Design the seat that joins a rope hoist to the tail of a steel jib link. 100 are needed a year.

The datum is the axis of the link's tube, with y across and z up.
- The tube ends square: 80 mm wide, 120 mm high, structural steel.
- The hoist's machined aluminium face is 130 mm wide and runs from z = -35 to 72. It has M10 threads at y = ±52, z = -23 and 45.
- The screws go in from the tube's side, with heads 16 mm across.
- Above z = 89 a round port of the hoist juts out past its face. The seat must stay below it.
- The rope pulls the hoist toward the link at z = 147, with up to 1,550 N. The hoist weighs 33 kg, centred about 150 mm behind its face.

The hoist must come off for service without cutting anything.

A flat plate on the tube's end does this. It is laser-cut from 12.7 mm S235 and welded on, with four 11 mm holes drilled for the M10 screws.

The plate is 132 x 140 mm. In height it passes the tube by 10 mm above and below, which leaves a ledge for the weld. Its top is at z = 70, well under the port. In width it leaves 14 mm from hole centre to edge. The screw heads clear the tube's sides by 4 mm, so the side welds must stay small there.

The rope tips the hoist about the plate's top edge: 1,550 x (147 - 70) = 119 N m. The lower screws take most of it, about 0.6 kN each. They sit only 12 mm outside the tube's wall, so the plate bends at roughly 10 MPa. The corners are rounded to 6 mm, and a 13 mm hole in the middle opens into the tube.

The model, in build123d:

```python
"""Hoist seat, drawn flat about the tube's axis: x here is the brief's y, and y is its z. The hoist's side is at z = 0, the tube's at z = 12.7."""

from build123d import *

T13 = 12.7
CLEAR = {3: 3.4, 4: 4.5, 5: 5.5, 6: 6.6, 8: 9, 10: 11, 12: 13.5, 16: 18, 20: 22}
SEAT_HOLES = [(y, z) for y in (-52, 52) for z in (-23, 45)]
CUT = Mode.SUBTRACT
BELOW = (Align.CENTER, Align.CENTER, Align.MAX)


def outline(corners, radius=0, plane=Plane.XY):
    with BuildSketch(plane) as sketch:
        Polygon(*corners, align=None)
        if radius:
            fillet(sketch.vertices(), radius)
    return sketch.sketch


def rounded(width, height, radius, centre=(0, 0), plane=Plane.XY):
    return outline([(centre[0] + i * width / 2, centre[1] + j * height / 2) for i, j in ((-1, -1), (1, -1), (1, 1), (-1, 1))], radius, plane)


def level(points, z):
    return [Pos(x, y, z) for x, y in points]


def drill(d, places, depth):
    with Locations(*places):
        Cylinder(d / 2, depth, align=BELOW, mode=CUT)


def plate(sketch, thickness, *holes):
    """A flat piece on z = 0; holes are pairs of a diameter and its centres."""
    with BuildPart() as part:
        extrude(sketch, thickness)
        for d, centres in holes:
            drill(d, level(centres, thickness), thickness)
    return part.part


CENTRE = [(0, 0)]

result = plate(rounded(132, 140, 6), T13, (CLEAR[10], SEAT_HOLES), (13, CENTRE))
```
